- Passes thrust between a ball screw and the inner rings of its bearings. One is used on each side of the bearing pair.
- Datum: screw axis; journal 6 mm in diameter.
- Front position: fills 1.5 mm between the inner ring and the screw's 8 mm shoulder, which the ball track interrupts.
- Rear position: fills 1.5 mm between the inner ring and a flat pulley flange with a 5.2 mm bore.
- The inner ring is 8.9 mm outside; the stationary outer ring starts at 9 mm.
- Turns at up to 3,000 rpm. Thrust is 150 N, or an estimated 1.3 kN for an instant.
- Two per actuator, so 2,400 a year.

The cut-up screw shoulder should not press directly on a bearing ring, so this washer gives the ring an unbroken face. I part it from 303 stainless bar and grind both sides parallel, because a wedge would tilt the bearing rings when the stack is clamped.

It is 1.5 mm thick. The 8.5 mm outside diameter covers the screw's shoulder but remains inside the 8.9 mm inner ring, so it cannot rub on the stationary one. A 6.1 mm bore slips over the journal with little sideways freedom.

The 1.3 kN shock presses hardest on the front piece. When the rod runs into its front stop, the screw is pushed back, and its shoulder bears on the washer over π/4 x (8² - 6.1²) = 21.0 mm², less about 3.6 mm² that the ball track cuts away. The remaining 17.4 mm² give 75 MPa, and 303 stainless yields above 200 MPa, so it holds. A shock that pulls the screw forward loads the rear piece over its whole face, π/4 x (8.5² - 6.1²) = 27.5 mm², which gives 47 MPa. The same piece fits both positions, and it has no front or back to confuse at assembly.

The part in CadQuery (millimetres):

```python
"""Bearing spacer."""

import cadquery as cq

POCKET_DEPTH = 12.5
BEARING_Z = POCKET_DEPTH + 1
PULLEY_Z, PULLEY_W = 5, 6.5
FLANGE_T = 0.5
SPACER_D, SPACER_BORE = 8.5, 6.1
SPACER_Z = PULLEY_Z + PULLEY_W + FLANGE_T
SPACER_T = BEARING_Z - SPACER_Z

result = (
    cq.Workplane("XY")
    .circle(SPACER_D / 2)
    .circle(SPACER_BORE / 2)
    .extrude(SPACER_T)
)
```
